A rover's suspension arm swings on a fixed shaft that stands out from the body. We need that shaft.

- Measured outward from the inner face of its support, the support's 8.00 mm bore runs from 0 to 41 mm.
- The arm's two ball bearings (8 x 22 x 7 mm) lie at 41 to 48 and 64 to 71 mm.
- The shaft must keep support and arm together with 0.2 to 0.5 mm of end play. The arm must come off outward with hand tools.
- The shaft slides by hand through bore and bearings.
- Worst load: 77 N upward across the shaft, acting on the arm 131 mm from the datum, with 23 N outward, 200 mm below the shaft and 203 mm ahead of it.
- The arm swings ±18.5°, slowly. Dry and dusty surroundings.
- Quantity: 40 a year.

Bending decides this part. At the support's outer face the 77 N has a lever of 131 - 41 = 90 mm and the 23 N one of 200, which makes 6.9 + 4.6 = 11.5 N m, with 23 × 0.203 = 4.7 square to it: 12.4 in all. On a diameter of 7.95 mm that gives 12,400 / 49.3 = 252 MPa. Stainless 303 turns easily and needs no plating, but soft bar yields at about 240, so its skin would yield in the worst case, at 5% over. The shaft is therefore made of cold-drawn 303, certified to yield at 350 MPa or more, which is 1.4 times the stress; it bends right through only at 29 N m.

The shaft is ground to 7.95 mm, which slides in the 8 mm bores. It is 84 mm long and plain but for two grooves for E-clips, 7 mm at the root and 0.95 wide. Both grooves lie outside the bearings and the support, where the shaft is not bent, so their smaller section costs no strength. Their near edges are 71.3 mm apart for a stack of 71, which leaves 0.3 mm of play, and the clips' own slack adds up to 0.1. Half-millimetre chamfers lead the ends into the bearings. No flat is needed, as the shaft drives nothing.

The model, in build123d:

```python
"""Rocker shaft, of cold-drawn 303 that yields at 350 MPa or more. z runs outward from its inboard end; the support's inner face, the brief's datum, lies at z = 5."""

from build123d import *

SHAFT_D = 7.95
FLAT = 3.2
GROOVE_D, GROOVE_W, CLIP_T = 7, 0.95, 0.9       # DIN 6799 size 7
LEAD_IN = 0.5
END_PLAY = 0.3                                  # between two clips or shoulders with a printed length between them
MOUNT_INNER_X = 109
WHEEL_R = 60
HUB_L = 10
ROCKER_AT = Vector(165, 72, 200)
ROCKER_W = 30
BOGIE_AT = Vector(190, -108, 141)
BOGIE_W = 36
BOGIE_END_X = 150
WHEEL_SHAFT_L = 50
STEER_SHAFT_L = 61
BOGIE_SHAFT_L = 67
ROCKER_SHAFT_L = 84
COUPLED = 9
HOUSED = COUPLED + 1                            # from a shaft's coupled end to its first bearing
SET_AT = COUPLED / 2
ROCKER_SHAFT_X, BOGIE_SHAFT_X = 104, 146        # inboard ends
WHEEL_SPAN = 17                                 # between the wheel shaft's clips
HUB_Z = HOUSED + WHEEL_SPAN + 1
KNUCKLE_ARM = 15
BLOCK_Z = 140
STEER_SPAN = 35                                 # between the steering shaft's clips
STEER_SHAFT_TOP = BLOCK_Z + STEER_SPAN + HOUSED
KNUCKLE_TOP = BLOCK_Z - CLIP_T - WHEEL_R
KNUCKLE_SET = KNUCKLE_TOP - KNUCKLE_ARM / 2
Z = Vector(0, 0, 1)
CUT = Mode.SUBTRACT


def block(x, y, z, mode=Mode.ADD, at=Plane.XY):
    """A box between two values on each axis."""
    with Locations(at.location * Pos(sum(x) / 2, sum(y) / 2, sum(z) / 2)):
        Box(abs(x[1] - x[0]), abs(y[1] - y[0]), abs(z[1] - z[0]), mode=mode)


def boss(d, start, way, length, mode=Mode.ADD):
    with Locations(Plane(start, z_dir=way)):
        Cylinder(d / 2, length, align=(Align.CENTER, Align.CENTER, Align.MIN), mode=mode)


def outline(plane, points, radius=0):
    with BuildSketch(plane) as sketch:
        Polygon(*points, align=None)
        if radius:
            fillet(sketch.vertices(), radius)
    return sketch.sketch


def turned(start, way, points, mode=Mode.ADD):
    """A body of revolution from (radius, height) points."""
    axes = Plane(start, z_dir=way)
    revolve(outline(Plane(start, x_dir=axes.x_dir, z_dir=-axes.y_dir), points), Axis(start, way), mode=mode)


def corners(x, y):
    return [(x[0], y[0]), (x[1], y[0]), (x[1], y[1]), (x[0], y[1])]


def groove_pair(first, last):
    """Where two grooves start whose clips bear on faces at first and last."""
    return first - GROOVE_W, last


SHAFTS = {"Wheel shaft": (WHEEL_SHAFT_L, groove_pair(HOUSED, HOUSED + WHEEL_SPAN), ((0, SET_AT, 6), (0, HUB_Z + HUB_L / 2, 6))),
          "Steering shaft": (STEER_SHAFT_L, groove_pair(HOUSED, HOUSED + STEER_SPAN), ((0, SET_AT, 6), (90, STEER_SHAFT_TOP - WHEEL_R - KNUCKLE_SET, 6))),
          "Rocker shaft": (ROCKER_SHAFT_L, groove_pair(MOUNT_INNER_X - ROCKER_SHAFT_X, ROCKER_AT.X + ROCKER_W / 2 + END_PLAY - ROCKER_SHAFT_X), ()),
          "Bogie shaft": (BOGIE_SHAFT_L, groove_pair(BOGIE_END_X - BOGIE_SHAFT_X, BOGIE_AT.X + BOGIE_W / 2 + END_PLAY - BOGIE_SHAFT_X), ())}


def shaft(length, grooves, flats):
    with BuildPart() as part:
        boss(SHAFT_D, (0, 0, 0), Z, length)
        chamfer(part.edges().filter_by(GeomType.CIRCLE), LEAD_IN)
        for z in grooves:
            turned((0, 0, z), Z, corners((GROOVE_D / 2, SHAFT_D), (0, GROOVE_W)), CUT)
        for angle, z, width in flats:
            block((FLAT, SHAFT_D), (-SHAFT_D, SHAFT_D), (z - width / 2, z + width / 2), CUT, Plane.XY.rotated((0, 0, angle)))
    return part.part


result = shaft(*SHAFTS['Rocker shaft'])
```
